- Job: holds a satellite antenna with its compass up and outboard of a drone's hub.
- Datum: the middle of the top of a foot, which is 14 mm across. The stalk's axis passes through it.
- Upper end: the axis also passes the middle of the underside of a 14 mm boss, 56 mm up and 28.5 mm outboard.
- Foot and boss are bored to suit the stalk, which may enter each by 8 mm along its axis.
- A 2 mm pin crosses each joint 4 mm in from its face. Both pins are parallel, since they set the compass's heading.
- Load: a careless hand pushes sideways with 20 N at the antenna's top, 80 mm above the datum.
- Out in the spray, 600 a year.

A plain rod does this, so I saw it from 6061-T6 bar and drill it in a jig. The slope between the two faces is 56 / cos 27° = 62.9 mm. With 8 mm in each seat, the rod is 78.9 mm long.

The knock sets the diameter. It bends the rod most when it comes fore and aft, since its lever is then 80 cos 27° + 28.5 sin 27° = 84.2 mm along the rod: 20 N × 84.2 mm = 1.68 N m at the foot. On a 6 mm rod that is 1,680 / 21.2 = 79 MPa, and at most 1,680 / 10.5 = 160 MPa at the pin's hole. The metal yields at 276 MPa. A 4 mm rod would see 267 MPa even without the hole, which would take half its width.

Both 2 mm holes lie 4 mm from the ends, in the middle of the seats. The jig drills them in one setting, because any twist between them would turn the compass. The ends stay square, and tumbling takes off the burrs before anodising.

CAD program (CadQuery, mm):

```python
"""Antenna stalk, upright on its lower end. The datum lies on its axis at z = 8; in place the stalk leans 27 degrees outboard, toward +y."""

import math
import cadquery as cq

ARM_Z = 428
HUB_H = 42  # between the hub's two plates; the foot stands on the lower one
DECK_Z = ARM_Z - HUB_H / 2
FOOT_H = 22
STALK_D, STALK_LEAN, STALK_SEAT = 6, 27, 8
DISH_Z = 494
DISH_BOSS_H = 9
MAST_PIN_D = 2


def cos(degrees):
    return math.cos(math.radians(degrees))


STALK_RISE = DISH_Z - DISH_BOSS_H - DECK_Z - FOOT_H
STALK_L = STALK_RISE / cos(STALK_LEAN) + 2 * STALK_SEAT
PIN_INSET = STALK_SEAT / 2
STALK_PINS = (PIN_INSET, STALK_L - PIN_INSET)

stalk_holes = (
    cq.Workplane("YZ")
    .pushPoints([(0, z) for z in STALK_PINS])
    .circle(MAST_PIN_D / 2)
    .extrude(STALK_D, both=True)
)

stalk = cq.Workplane("XY").circle(STALK_D / 2).extrude(STALK_L).cut(stalk_holes)

result = stalk
```
